Each wire of a network cable is joined to a circuit board by one of these, without stripping. A jack uses eight, so 4,000,000 a year.

Take the board's wire-side face as zero. The board is 1.6 thick, with a plated 0.9 hole per contact, and these contacts are not to be soldered. Wires are 23 to 26 AWG: solid copper 0.40 to 0.57 in diameter, 1.0 to 1.5 over the insulation. A cap pushes each wire straight toward the board with about 20 N and leaves its centre 5.05 above it.

A plastic block surrounds the contact with a slot 2.25 wide and 0.68 thick at the board, narrowing slightly upward. The block ends 7.0 above the board, and nothing may stand out of it. Neighbours are at 2.55 pitch. The joint must stay tight from −10 to 60 °C.

Tooling limit: no punched slot narrower than 0.8 of the sheet's thickness.

The thinnest copper, 0.40, sets the sheet. With 0.5 strip the narrowest slot is 0.40 and grips nothing. With 0.4 strip it is 0.32, which squeezes even 26 AWG by 0.08. I use 0.4 phosphor bronze for its spring, stamped and tin plated.

The blade is 2.0 wide and 6.85 tall, so it stays 0.15 below the block's end. The slot is 5.0 deep and leaves two prongs 0.84 wide. Its mouth narrows in two stages over 0.8, first cutting the insulation and then leading the copper in. The wire comes to rest 1.8 below the tips, a full 1.0 into the parallel part. The slot's foot is rounded.

At the board, a 1.3 wide shank takes the 20 N push on its shoulders. Below it, a needle 1.0 wide enters the 0.9 hole. An eye punched through the needle lets it close as it goes in, so it holds and connects without solder.

The part in CadQuery (millimetres):

```python
"""IDC contact. The board's wire-side face is y = 0; the prongs point to -y (up, away from the board), the needle to +y."""

import cadquery as cq

PLAY = 0.1
BOARD_T = 1.6
BLADE_T, BLADE_W, BLADE_L, BLADE_SLOT, BLADE_CUT = 0.4, 2.0, 6.85, 0.32, 5.0   # strip of 0.5 takes no slot narrow enough for 26 AWG
SHANK_W = 1.3
NEEDLE_W = 1.0
NEEDLE_EYE = (0.45, 1.0)


def mirrored(half):
    """An outline that is symmetric about u = 0."""
    return half + [(-u, v) for u, v in reversed(half)]


BLADE_SIDE = [(0.22, BOARD_T + PLAY), (NEEDLE_W / 2, NEEDLE_EYE[1]), (NEEDLE_W / 2, NEEDLE_EYE[0]), (NEEDLE_W / 2 - PLAY, 0), (SHANK_W / 2, 0), (SHANK_W / 2, -0.6),
              (BLADE_W / 2, -1.0), (BLADE_W / 2, 0.3 - BLADE_L), (BLADE_W / 2 - 0.15, -BLADE_L)]
BLADE_MOUTH = [(BLADE_W / 2 - 0.4, -BLADE_L), (0.3, 0.4 - BLADE_L), (BLADE_SLOT / 2, 0.8 - BLADE_L), (BLADE_SLOT / 2, BLADE_CUT - BLADE_L)]

# the blade, with the closed end of its wire slot rounded
blade = (
    cq.Workplane("XY")
    .polyline(mirrored(BLADE_SIDE + BLADE_MOUTH))
    .close()
    .extrude(BLADE_T / 2, both=True)
    .edges("|Z")
    .edges(cq.selectors.BoxSelector((-BLADE_SLOT, BLADE_CUT - BLADE_L - 0.1, -BLADE_T),
                                    (BLADE_SLOT, BLADE_CUT - BLADE_L + 0.1, BLADE_T)))
    .fillet(0.15)
)

# the eye of the needle
eye = (
    cq.Workplane("XY")
    .center(0, sum(NEEDLE_EYE) / 2)
    .slot2D(NEEDLE_EYE[1] - NEEDLE_EYE[0] + BLADE_SLOT, BLADE_SLOT, 90)
    .extrude(BLADE_T, both=True)
)

result = blade.cut(eye)
```
